An equipment box on an outdoor boat, a plastic frame with aluminium sheet over its front and top, hides a 2.4 GHz receiver behind a slot in its front. The slot needs a cover that lets radio through, sheds rain and comes off to reach the receiver's button.

Measured from the slot's centre:
- The slot is 66 mm wide and 12 mm high, in sheet 1.2 mm thick.
- The box's face reaches 53 mm to each side, 14 mm up and 27 mm down.
- Threaded M3 inserts, 4 mm long, sit right behind the sheet at 43 mm to each side. The screws are M3 x 10 with button heads.
- Sun, rain and splashes; no load beyond the screws and a careless hand.
- One piece a year.

Metal would block the radio's way out ahead, so the cover is plastic, and ASA stands sun and rain. A desktop printer makes a single flat plate cheaply. It prints with its back on the bed and needs no supports, which also gives a flat face against the box.

The plate is 96 x 24 mm. It overlaps the slot by 15 mm at each end and 6 mm above and below, so rain has a way to go before it reaches the opening.

At 5 mm thick, an M3 x 10 screw passes plate and sheet and still has 3.8 mm in the 4 mm insert. Two 3.4 mm holes sit at ±43 mm. The front edge has a 0.6 mm chamfer, and a shallow recess, 74 x 14 mm and 1 mm deep, marks the window.

CAD program (FreeCAD, mm):

```python
"""Front panel. A plastic window for the receiver's aerial; it comes off to reach the bind button."""

import FreeCAD as App
import Part
from FreeCAD import Vector

M3_CLEAR = 3.4
PANEL_W = 96
PANEL_H = 24
PANEL_T = 5
PANEL_SCREW_X = 43
WINDOW_W = 66
WINDOW_H = 12


def rounded_box(w, h, t, r, z=0):
    box = Part.makeBox(w, h, t, Vector(-w / 2, -h / 2, z))
    upright = [e for e in box.Edges if e.BoundBox.ZLength > t / 2]
    return box.makeFillet(r, upright)


panel = rounded_box(PANEL_W, PANEL_H, PANEL_T, 3)
top_edges = [e for e in panel.Edges if e.CenterOfMass.z > PANEL_T - 0.01]
panel = panel.makeChamfer(0.6, top_edges)

recess = rounded_box(WINDOW_W + 8, WINDOW_H + 2, 1, 2, PANEL_T - 1)
panel = panel.cut(recess)

for x in (-PANEL_SCREW_X, PANEL_SCREW_X):
    panel = panel.cut(Part.makeCylinder(M3_CLEAR / 2, PANEL_T + 2, Vector(x, 0, -1)))

result = panel
Part.show(result)
```
